This link carries a robot's elbow and forearm from its shoulder joint. Datum: the shoulder axis (y) crosses the arm's axis (z).

1. Shoulder output, seam at y 14: collar 80 mm across, 74 mm spigot ending at y 28, eight M3 threads on a 60 mm circle. They are screwed from the far side, under a cap with a 66 mm skirt.
2. The fixed shoulder barrel, 80 mm across, lies below y 14. The link swings 130° each way round it. The barrel's foot, in line with the upright arm, is 68 mm wide at z -70 and 80 mm from z -87 down, and must be cleared too.
3. Next joint, seam at z 148: collar 70 mm across from z 145.7, 64 mm spigot, eight radial M3 threads at z 141. Its motor end, 54 mm across, reaches back to z 82.
4. Each spigot has a 3 mm clocking dowel.
5. A 4.6 mm bundle of leads comes through the shoulder's centre and must reach the motor end inside.
6. Loads: 107 N m about the shoulder axis; 75 N m bending at z 141.
7. Light, splash-proof, 100 a year.

The shape is a hub beside the shoulder barrel, a neck that steps over it, and a tube in line with the arm. Its inside narrows toward the neck without an undercut, but it ends 105 mm deep in corners of 2 mm radius, too deep for so thin a cutter. I investment cast it in A356 with 0.6 mm of stock on the seats, then bore them.

A 3.5 mm web lies on the shoulder's flange, open in the middle for the leads. Its eight M3 screws take 107 / (8 × 0.03) = 446 N each. The 66 mm recess beyond gives room for the driver and takes the cap. From its wall a 7 mm hole slopes at 24° into the neck for the leads.

The tube is 70 mm outside. At the radial screws a 0.6 mm groove for a cover band leaves 2.4 mm of wall round the 64 mm bore. Even with a quarter of that ring lost to countersinks, 75 N m gives about 12 MPa. Notches milled in both mouths fit the dowels.

The part in build123d (millimetres):

```python
"""Upper arm: bolted to the shoulder joint's output, holds the next roll module."""

import functools
import math
from dataclasses import dataclass
from build123d import *

ROLL_SEAMS = (139, 148, 133, 117)  # above the foot, shoulder, elbow and wrist axes
SEAM_GAP = 0.3  # between the two collars of a reducer, and from its collar to a hub
FIT = 0.04  # play of spigots and bonded seats, off the shaft
DISC_HUB = 5
DISC_T = 1.2
LEAD_IN = 0.4
CAST_STOCK = 0.6  # on the bores and faces of the links
BAND_DEPTH = 0.6
PITCH = {2: 0.4, 2.5: 0.45, 3: 0.5, 4: 0.7, 5: 0.8}
CLEARANCE = {2: 2.3, 2.5: 2.8, 3: 3.4, 4: 4.5, 5: 5.5}
SUNK_HEAD = 2.24  # times the thread
SUNK_BELOW = 0.2  # a countersunk head under a round face


@dataclass(frozen=True)
class Plug:
    """A row of crimped pins that stands in the module. The drive board has sockets, and is pushed straight onto them."""
    angle: float
    poles: int
    pitch: float
    width: float
    pin: float
    socket: float  # its hole in the board


@dataclass(frozen=True)
class Train:
    """Shafts and axial stack of a module. The large and the medium module share one."""
    name: str
    ring: float  # width of each reducer ring
    shaft_d: float
    bearing_d: float
    out_d: float
    out_bearing: tuple  # outside, width
    cable_bore: float
    wire: float  # each power wire to the next joint: 1.5 or 1.3 mm2
    bundle: float  # round all three leads
    discs: tuple  # code discs of the joint's and the motor's encoder
    stack: float  # stator iron
    brake: tuple  # diameter, length
    board: tuple  # diameter, thickness, room for parts
    post_r: float
    phase_lead: float  # each of the motor's three: 1.5 or 0.5 mm2
    motor_plug: Plug
    plug_r: float
    onward_r: float  # where the leads to the next joint leave the board
    heat_rib: tuple  # on the cover, over the bridge's transistors: spans in x and y
    wave: tuple  # the wave washer: its number of waves and its free height

    flange_top = property(lambda t: t.ring + FLANGE_T)
    flange_back = property(lambda t: -t.ring - FLANGE_T)
    seal_z = property(lambda t: -t.ring - 0.3)
    bearing_z = property(lambda t: -t.ring - 2.5)
    chamber_z = property(lambda t: t.bearing_z - BEARING_W)
    stator_z = property(lambda t: t.chamber_z - 2.5)
    rotor_z = property(lambda t: t.stator_z + 0.5)
    rotor_back = property(lambda t: t.stator_z - t.stack - 0.5)
    key_z = property(lambda t: t.stator_z - t.stack / 2)
    wall_z = property(lambda t: t.rotor_back - SPACER_L)
    wall_back = property(lambda t: t.wall_z - REAR_WALL)
    brake_back = property(lambda t: t.wall_back - t.brake[1])
    dust_back = property(lambda t: t.brake_back - DUST_WALL)
    shaft_back = property(lambda t: t.dust_back - 0.8)
    steady_z = property(lambda t: t.out_back + DISC_HUB + 0.7)  # the bearing that steadies the output shaft's tail
    shaft_front = property(lambda t: t.ring - 2 - t.out_bearing[1] - 1)
    out_back = property(lambda t: t.shaft_back - 1 - DISC_T)
    board_z = property(lambda t: t.out_back - READ_HEAD - READ_GAP)
    cover_z = property(lambda t: t.board_z - t.board[1] - t.board[2])
    flat_y = property(lambda t: t.shaft_d / 2 - SHAFT_FLAT)
    hub_d = property(lambda t: t.shaft_d + 2)  # of the motor's code disc: the dust seal runs on it
    sleeve_d = property(lambda t: round(t.phase_lead + 0.9, 1))
    end_d = property(lambda t: t.shaft_d - FIT)  # the motor shaft beyond its journals
    lane_pitch = property(lambda t: (t.cable_bore - 2 * LINER_WALL - t.wire) / 2 - 0.1)
    clamp_pitch = property(lambda t: max(t.lane_pitch, (t.wire + SIGNAL_CABLE) / 2 + 0.6))
    wire_hole = property(lambda t: round(t.wire - 0.4, 1))
    inlet_r = property(lambda t: t.board[0] / 2 - 6)
    lane_z = property(lambda t: t.cover_z + t.board[2] / 2)


@dataclass(frozen=True)
class Module:
    name: str
    train: Train
    skin_r: float
    bore: float  # the link's seat for the reducer
    spline_d: float
    size: int  # of the strain wave gear
    ratio: int
    rated: int
    peak: int
    stator_d: float
    rotor_d: float
    screws: int  # in each circle
    screw: float
    case_screw: float
    case_circle: float
    out_circle: float
    band_w: float
    seal: int  # bore of the O-ring on each face of the reducer, inside its screws
    cap_r: float
    cap_rise: float

    case_r = property(lambda m: m.stator_d / 2 + CASE_WALL)
    room_r = property(lambda m: m.case_r - 1.5)
    collar = property(lambda m: m.band_w / 2 - 1.2)  # from the seam: the bright ring between two bands
    dowel_angle = property(lambda m: 90 + 180 / m.screws)
    notch_z = property(lambda m: m.collar + RING_DOWEL + 1)
    recess_r = property(lambda m: m.cap_r - 1.5)
    cap_seal = property(lambda m: round(2 * m.recess_r - 2))


FLANGE_T = 3
BEARING_W = 4
SPACER_L = 3
REAR_WALL = 6
CASE_WALL = 2
SHAFT_FLAT = 0.6
DUST_WALL = 1.5
CLIP_W = 5
CLIP_SCREW = 6
SIGNAL_CABLE = 1.6
LINER_WALL = 0.5
READ_HEAD = 0.9
READ_GAP = 1.6
RING_DOWEL, DOWEL_PLAY = 3, 0.06
HEAVY = Train("large", 11, 25, 32, 12, (18, 4), 9, 2.2, 4.6, (22, 37), 14, (48, 8), (50, 1.6, 4), 21, 2.2, Plug(350, 3, 5, 3.6, 2, 2.8), 21, 19.5, ((12.6, 16.6), (-15.3, 6.7)), (6, 1.6))
LARGE = Module("large", HEAVY, 40, 74, 51, 20, 100, 60, 107, 57, 35, 8, 3, 3, 33.5, 30, 7, 53, 34.5, 3)
MEDIUM = Module("medium", HEAVY, 35, 64, 43, 17, 80, 30, 56, 50, 32, 8, 3, 2.5, 29.4, 26, 7, 45, 30.5, 3)


@dataclass(frozen=True)
class Link:
    roll: Module
    bend: Module
    roll_z: float  # seam of the roll joint
    seam_y: float  # seam of the bending joint
    end_y: float  # the barrel's closed end, or the hub's rim
    end_r: float
    edge: float
    skin: tuple  # rows: z, half width, y from, y to, fullness
    room: tuple
    slack: tuple  # corners of the harness' spare turn, which lets the next module be plugged in well clear of its seat
    crown: float = 0  # of a barrel's end
    blend: tuple = ()  # between a housing's neck and barrel: in the throat and at the back


HUB_WEB = 3.5
STRAIGHT, EDGE_FULLNESS = 11, 2.3  # a barrel or hub is straight so far from its seam; a barrel's edge is a little fuller than an arc
THROAT = 1.25  # the middle of a housing's throat lies so many barrel radii under the bending axis
PRY_NOTCH = (6, 1, 1)  # under each cap's rim: width, height, reach
UPPER_ARM = Link(MEDIUM, LARGE, ROLL_SEAMS[1], 14, 46, 35.5, 0.8,
                 ((10, 32, 18, 41, 3), (22, 31, 16, 43, 3), (36, 28, 15, 43, 2.6), (46, 26, 11, 42, 2.3), (54, 26, -3, 40, 2.1), (61, 28, -19, 38, 2),
                  (69, 30.5, -31, 37, 2), (81, 34, -35, 35.5, 2), (96, 35, -35, 35, 2), (148, 35, -35, 35, 2)),
                 ((41, 11, 21, 30.4, 2), (48, 14.5, 14, 30.5, 2), (56, 20, 0, 30.6, 2), (64, 25.5, -19, 30.7, 2), (72, 28.5, -28, 30.8, 2), (83, 30.7, -30.6, 30.9, 2), (96, 31.2, -31.2, 31.2, 2), (151, 31.6, -31.6, 31.6, 2)),
                ((15, 24, 65), (26, -8, 73), (-2, -28, 78), (-24, -12, 76), (-23, 12, 71), (0, 0, 66)))
PORT_D, PORT_ANGLE, PORT_DEPTH, PORT_APPROACH, PORT_LIFT = 7, 24, 26, 5, 2.6  # cable way drilled from under each cap into the neck


def polar(r, angle, z=0.0):
    return Vector(r * math.cos(math.radians(angle)), r * math.sin(math.radians(angle)), z)


def angles(count, start=0.0):
    return [start + 360 * k / count for k in range(count)]


def profile(points, plane=Plane.XZ):
    """A half section (r, z) to revolve."""
    return Face(Wire.make_polygon([plane.from_local_coords(p) for p in points]))


def ring(bore, outside, z0, z1, plane=Plane.XZ):
    return profile([(bore / 2, z0), (outside / 2, z0), (outside / 2, z1), (bore / 2, z1)], plane)


def oval(z, x0, x1, y0, y1, fullness, count=24):
    """Points round a section across z: fullness 2 is an ellipse, 6 nearly a rectangle."""
    turns = [k * math.tau / count for k in range(count)]
    reach = [(abs(math.cos(t)) ** fullness + abs(math.sin(t)) ** fullness) ** (-1 / fullness) for t in turns]
    return [Vector((x0 + x1 + (x1 - x0) * r * math.cos(t)) / 2, (y0 + y1 + (y1 - y0) * r * math.sin(t)) / 2, z) for t, r in zip(turns, reach)]


def outline(*row):
    points = oval(*row)
    return Face(Wire([Edge.make_spline(points, periodic=True, parameters=list(range(len(points) + 1)))]))


def curve_through(rows, steps):
    """Gives the row at any distance along smooth curves that pass through the rows, steps apart, and never overshoot them."""
    rates = [[(v - u) / h for u, v in zip(a, b)] for a, b, h in zip(rows, rows[1:], steps)]
    slopes = [rates[0], *([2 * p * q / (p + q) if p * q > 0 else 0 for p, q in zip(a, b)] for a, b in zip(rates, rates[1:])), rates[-1]]

    def row_at(s):
        s, k = min(max(s, 0), sum(steps)), 0
        while k < len(steps) - 1 and s > steps[k]:
            s, k = s - steps[k], k + 1
        t, h = s / steps[k], steps[k]
        return [(1 + 2 * t) * (1 - t) ** 2 * a + t * (1 - t) ** 2 * h * p + t * t * (3 - 2 * t) * b + t * t * (t - 1) * h * q
                for a, b, p, q in zip(rows[k], rows[k + 1], slopes[k], slopes[k + 1])]
    return row_at


def even(rows, count):
    steps = [math.hypot(b[0] - a[0], max(abs(v - u) for u, v in zip(a[1:5], b[1:5]))) for a, b in zip(rows, rows[1:])]
    row_at = curve_through(rows, steps)
    return [row_at(i * sum(steps) / (count - 1)) for i in range(count)]


def sections(rows, count=20, plane=Plane.XY):
    """Evenly spaced sections through rows (z, half width, y0, y1, fullness) or (z, x0, x1, y0, y1, fullness)."""
    return [plane * outline(*row) for row in even([r if len(r) == 6 else (r[0], -r[1], *r[1:]) for r in rows], count)]


def block(x, y, z, mode=Mode.ADD):
    """A box from three spans."""
    with Locations((sum(x) / 2, sum(y) / 2, sum(z) / 2)):
        Box(abs(x[1] - x[0]), abs(y[1] - y[0]), abs(z[1] - z[0]), mode=mode)


def hole(at, along, d, depth, **more):
    """A drilled hole; more: countersink, ream."""
    return dict(at=Vector(at), along=Vector(along).normalized(), d=d, depth=depth, **more)


def tapped(at, along, thread, depth, pitch=None):
    pitch = pitch or PITCH[thread]
    return hole(at, along, thread - pitch, depth + 2 * pitch, tap=thread, tap_depth=depth, pitch=pitch)


def sunk(at, along, thread, depth):
    return hole(at, along, CLEARANCE[thread], depth, countersink=SUNK_HEAD * thread)


def drill(holes):
    """Cuts the holes in the part that is being built."""
    cutters = []
    for h in holes:
        r, depth = h.get("ream", h["d"]) / 2, h["depth"]
        if "tap" in h:
            mouth = [(h["tap"] / 2, -0.3), (h["tap"] / 2, h["tap_depth"]), (r, h["tap_depth"])]
        elif "countersink" in h:
            mouth = [(h["countersink"] / 2 + 1.3, -1.3), (r, h["countersink"] / 2 - r)]
        else:
            mouth = [(r, -0.3)]
        point = 0 if h.get("flat") else 0.6 * r
        cutter = Solid.revolve(profile([(0, mouth[0][1]), *mouth, (r, depth), (0, depth + point)]), 360, Axis.Z)
        cutters.append(Plane(h["at"], z_dir=h["along"]) * cutter)
    add(cutters, mode=Mode.SUBTRACT)


def moved(holes, plane):
    return [{**h, "at": plane.from_local_coords(h["at"]), "along": plane.from_local_coords(h["along"]) - plane.origin} for h in holes]


UP = Vector(0, 0, 1)


def radial_angles(m):
    return angles(m.screws, 90)


def axial_angles(m):
    return angles(m.screws, 90 + 180 / m.screws)


def ring_dowel(m, side):
    """Where the dowel stands on a reducer ring, pointing outward."""
    return Plane(polar(m.bore / 2 - 1, m.dowel_angle, side * (m.collar + m.notch_z) / 2), x_dir=UP * side, z_dir=polar(1, m.dowel_angle))


def bend_plane(link):
    """The bending module's place in the link."""
    return Plane((0, link.seam_y, 0), x_dir=(1, 0, 0), z_dir=(0, 1, 0))


def roll_plane(link):
    return Plane.XY.offset(link.roll_z)


def about(plane, points):
    """A half section (r, z) and its axis, on a plane's z."""
    return plane * profile(points), Axis(plane.origin, plane.z_dir)


def band_groove(m, side):
    z0, z1 = side * (m.band_w / 2 - 0.2), side * (1.5 * m.band_w + 0.2)
    return [(m.skin_r - BAND_DEPTH, z0), (m.skin_r + 1, z0), (m.skin_r + 1, z1), (m.skin_r - BAND_DEPTH, z1)]


def seat_depth(m, side):
    """From the seam: over the output flange, or past the heads of the motor housing's screws."""
    return m.train.flange_top + (0.3 if side > 0 else m.case_screw + 0.5)


def mouth_z(m, hub=False):
    """From the seam to a link's face. A hub is bolted onto the output flange, so its face clears the collar."""
    return m.collar + SEAM_GAP * hub


def reducer_seat(m, side, depth, past=0.3, hub=False):
    """What is cut at a link's mouth: the face, a lead-in and the bore."""
    face, r = side * mouth_z(m, hub), m.bore / 2
    return [(0, -4 * side), (m.skin_r + past, -4 * side), (m.skin_r + past, face), (r + LEAD_IN, face), (r, face + side * LEAD_IN), (r, side * depth), (0, side * depth)]


def dowel_notch(m, side, plane):
    """Mills the notch for a reducer ring's dowel into the mouth of the link that is being built."""
    with Locations(plane.location * ring_dowel(m, side).location):
        block((-5, (m.notch_z - m.collar) / 2), (-(RING_DOWEL + DOWEL_PLAY) / 2, (RING_DOWEL + DOWEL_PLAY) / 2), (0, 5), mode=Mode.SUBTRACT)


def band_holes(m, side, barrel=False):
    """A barrel has none over its neck, where no driver reaches."""
    return [sunk(polar(m.skin_r - BAND_DEPTH - SUNK_BELOW, a, side * m.band_w), polar(-1, a), m.screw, 3) for a in radial_angles(m)[barrel:]]


def cast_mouth(link):
    """From the bending joint's seam to the link's face as cast."""
    return math.copysign(mouth_z(link.bend, link.end_y > 0) - CAST_STOCK, link.end_y)


def hub_section(link):
    """From its mouth to its rim: straight over the reducer, then drawn in."""
    r, start, straight = link.bend.skin_r, link.seam_y + cast_mouth(link), link.seam_y + STRAIGHT
    with BuildSketch() as section:
        with BuildLine():
            Polyline((link.end_r, link.end_y), (0, link.end_y), (0, start), (r, start), (r, straight))
            TangentArc((r, straight), (link.end_r, link.end_y), tangent=(0, 1))
        make_face()
        fillet(section.vertices().sort_by_distance((link.end_r, link.end_y, 0))[0], link.edge)
    return section.face()


def housing_form(link):
    """Gives how far a point lies outside a housing: its neck and its crowned barrel, run together by a blend that widens from the throat to the back."""
    neck_at = curve_through(link.skin, [b[0] - a[0] for a, b in zip(link.skin, link.skin[1:])])
    straight, (throat, back) = link.seam_y - STRAIGHT, link.blend

    def outside(x, y, z):
        _, half, y0, y1, fullness = neck_at(z - link.skin[0][0])
        neck = ((abs(x / half) ** fullness + abs((2 * y - y0 - y1) / (y1 - y0)) ** fullness) ** (1 / fullness) - 1) * (y1 - y0) / 2 + max(z, 0) ** 2 / back
        r, along = math.hypot(x, z), max((y - straight) / (link.end_y - straight), 0)
        past_side, past_end = r - link.bend.skin_r + (link.bend.skin_r - link.end_r) * along ** 2, link.end_y + link.crown * (r / link.end_r) ** 2 - y
        barrel = sum(max(past + link.edge, 0) ** EDGE_FULLNESS for past in (past_side, past_end)) ** (1 / EDGE_FULLNESS) - link.edge
        blend = throat + (back - throat) * math.sin(min(along, 1) * math.pi / 2) ** 2
        return min(neck, barrel) - max(blend - abs(neck - barrel), 0) ** 2 / (4 * blend)
    return outside


def housing_sections(link, count=44, points=36):
    """They rise from the roll joint's mouth and fan round the throat, like those of a pipe bend, to the bending joint's."""
    outside, foot, mouth, r = housing_form(link), link.skin[0][0], link.seam_y + cast_mouth(link), link.bend.skin_r

    def on_skin(start, toward):
        line, reach, stride = list(zip(start, toward.normalized())), 0, 4
        while stride > 1e-5:
            reach, stride = (reach, stride / 2) if outside(*[p + run * (reach + stride) for p, run in line]) > 0 else (reach + stride, stride)
        return start + toward.normalized() * reach

    wires = []
    for share in (i / (count - 1) for i in range(count)):
        tilt = polar(1, 90 * share ** 2.3)
        backward = Vector(0, -tilt.X, tilt.Y)
        inside = Vector(0, mouth, -THROAT * r + (foot + THROAT * r) * (1 - share) ** 2.5) + backward * (mouth + r / 2)
        back = on_skin(inside, backward)
        middle = (back + on_skin(inside, -backward)) / 2
        side = on_skin(middle, Vector(1, 0, 0))
        rim = [on_skin(middle, (side - middle) * spoke.X + (back - middle) * spoke.Y) for spoke in (polar(1, a) for a in angles(points, 60))]
        wires.append(Wire([Edge.make_spline(rim, periodic=True, parameters=list(range(points + 1)))]))
    return wires


@functools.cache
def link_skin(link):
    """The casting's outside."""
    barrel = link.end_y < 0
    with BuildPart() as skin:
        if barrel:
            add(Solid.make_loft(housing_sections(link)))
            revolve(*about(bend_plane(link), band_groove(link.bend, -1)), mode=Mode.SUBTRACT)
        else:
            loft(sections(link.skin, 28))
            revolve(hub_section(link), Axis.Y)
        revolve(*about(roll_plane(link), band_groove(link.roll, 1 if barrel else -1)), mode=Mode.SUBTRACT)
    return skin.part


@functools.cache
def link_room(link):
    with BuildPart() as room:
        loft(sections(link.room, 28))
    return room.part


def web_top(link):
    return link.bend.train.flange_top + HUB_WEB


def cap_recess(link):
    r, rim = link.bend.recess_r, link.end_y - link.seam_y
    return [(0, web_top(link)), (r, web_top(link)), (r, rim - LEAD_IN), (r + LEAD_IN + 1, rim + 1), (0, rim + 1)]


def cable_port(link):
    """Enters the recess' wall just over the web, and slopes down into the neck."""
    along = Vector(0, -math.sin(math.radians(PORT_ANGLE)), math.cos(math.radians(PORT_ANGLE)))
    return hole(Vector(0, link.seam_y + web_top(link) + PORT_LIFT, link.bend.recess_r) - along * PORT_APPROACH, along, PORT_D, PORT_DEPTH)


def clip_spot(link):
    """On the web, where the leads cross it toward the neck."""
    return Vector(0, -(web_bore(link) + CLIP_W) / 2, web_top(link))


def clip_hole(link):
    return tapped(clip_spot(link) + Vector(CLIP_SCREW, 0, -HUB_WEB), UP, 2, HUB_WEB + 1.5)


def hub_holes(link):
    m = link.bend
    return [*[hole(polar(m.out_circle, a, m.train.flange_top), UP, CLEARANCE[m.screw], HUB_WEB + 1) for a in axial_angles(m)], clip_hole(link)]


def link_cross_holes(link):
    if link.end_y < 0:
        return moved(band_holes(link.roll, 1), roll_plane(link)) + moved(band_holes(link.bend, -1, True), bend_plane(link))
    return moved(band_holes(link.roll, -1), roll_plane(link)) + [cable_port(link)]


def web_bore(link):
    return link.bend.spline_d - 12


def pry_notch(link):
    """In the hub's rim, opposite the neck: a blade goes under the cap here."""
    width, _, reach = PRY_NOTCH
    with BuildSketch(bend_plane(link).offset(link.end_y - link.seam_y)) as notch, Locations((0, link.bend.cap_r - reach)):
        RectangleRounded(width, 6, 1.6, align=(Align.CENTER, Align.MIN))
    return notch.sketch


link = UPPER_ARM

m = link.bend
with BuildPart() as part:
    add(link_skin(link))
    add(link_room(link), mode=Mode.SUBTRACT)
    revolve(*about(roll_plane(link), reducer_seat(link.roll, -1, seat_depth(link.roll, -1), 3)), mode=Mode.SUBTRACT)
    revolve(*about(bend_plane(link), reducer_seat(m, 1, m.train.flange_top, hub=True)), mode=Mode.SUBTRACT)
    revolve(*about(bend_plane(link), cap_recess(link)), mode=Mode.SUBTRACT)
    revolve(ring(0, web_bore(link), link.seam_y, link.end_y, Plane.XY), Axis.Y, mode=Mode.SUBTRACT)
    dowel_notch(link.roll, -1, roll_plane(link))
    dowel_notch(m, 1, bend_plane(link))
    extrude(pry_notch(link), -PRY_NOTCH[1], mode=Mode.SUBTRACT)
    drill(moved(hub_holes(link), bend_plane(link)) + link_cross_holes(link))

result = part.part
```
